- Closes the lower end of an upright refrigerant tank and is the tank's only support in the cabinet.
- Datum: the tank's axis and the lower end face of its shell.
- Shell: stainless steel, 90 mm outside, bored to 86 mm for the first 9 mm. The joint must be gas-tight.
- Cabinet floor: 2.5 mm sheet directly under the part, with one 6.6 mm hole on the axis, reached only from below.
- Pressure inside the tank: 26 bar at cut-out; must bear 78 bar.
- Weight carried: about 2 kg.
- Refrigerant and ester oil inside, dry indoor air outside.
- 120 pieces a year.

This end has to seal the tank and also take a screw from below, without the screw hole opening a leak path. I turn it in one piece from stainless steel 304. It then expands with the shell during brazing, and the gap stays even.

- **Plug:** 85.9 mm across and 8 mm long, 0.05 mm clear of the bore all round. At 78 bar the end is pushed out with 7.8 × π × 43² = 45 kN. Spread over about 2,000 mm² of braze, that is some 22 MPa in shear.
- **Thread:** one M6 hole on the axis, threaded for 12 mm. With the drill's run-out and point it is 15.5 mm deep.
- **Thickness:** the head is 10 mm, which makes 18 mm with the plug and leaves 2.5 mm of solid steel above the drill's point. A 4 mm head would make only 12 mm, and the hole would break into the tank.
- **Standing face:** the flat underside, 88 mm across, keeps the tank upright on a single screw.

The part in OpenSCAD (millimetres):

```openscad
// Tank foot, drawn upside down: z = 0 is the lower end face of the shell, and z points down.

$fn = 192;

eps = 0.01;

PITCH = 1;  // M6
RUN_OUT = 2;  // a blind hole is drilled so many pitches past its thread
BRAZE = 0.1;  // the shell's bore over the plug, in diameter

TANK = 90;
TANK_SEAT = 86;
CAP_PLUG = 8;
FOOT_T = 10;
CAP_THREAD = 12;


// A blind hole from z = 0 toward -z, with the drill's point at its end
module drilled(d, depth) {
    turned([[0, -depth - 0.3 * d], [d, -depth], [d, eps], [0, eps]]);
}

module tapped(d, depth) {
    translate([0, 0, -depth])
        cylinder(d = d, h = depth + eps);
    drilled(d - PITCH, depth + RUN_OUT * PITCH);
}

// A solid of revolution from [diameter, z] points
module turned(profile) {
    rotate_extrude()
        polygon([for (p = profile) [p[0] / 2, p[1]]]);
}

// The end of a vessel: its plug points to -z.
module cap(outside, seat, head) {
    plug = seat - BRAZE;
    turned([
        [0, -CAP_PLUG],
        [plug - 1, -CAP_PLUG],
        [plug, 0.5 - CAP_PLUG],
        [plug, 0],
        [outside - 1, 0],
        [outside - 1, head - 0.5],
        [outside - 2, head],
        [0, head]
    ]);
}


difference() {
    cap(TANK, TANK_SEAT, FOOT_T);
    translate([0, 0, FOOT_T])
        tapped(6, CAP_THREAD);
}
```
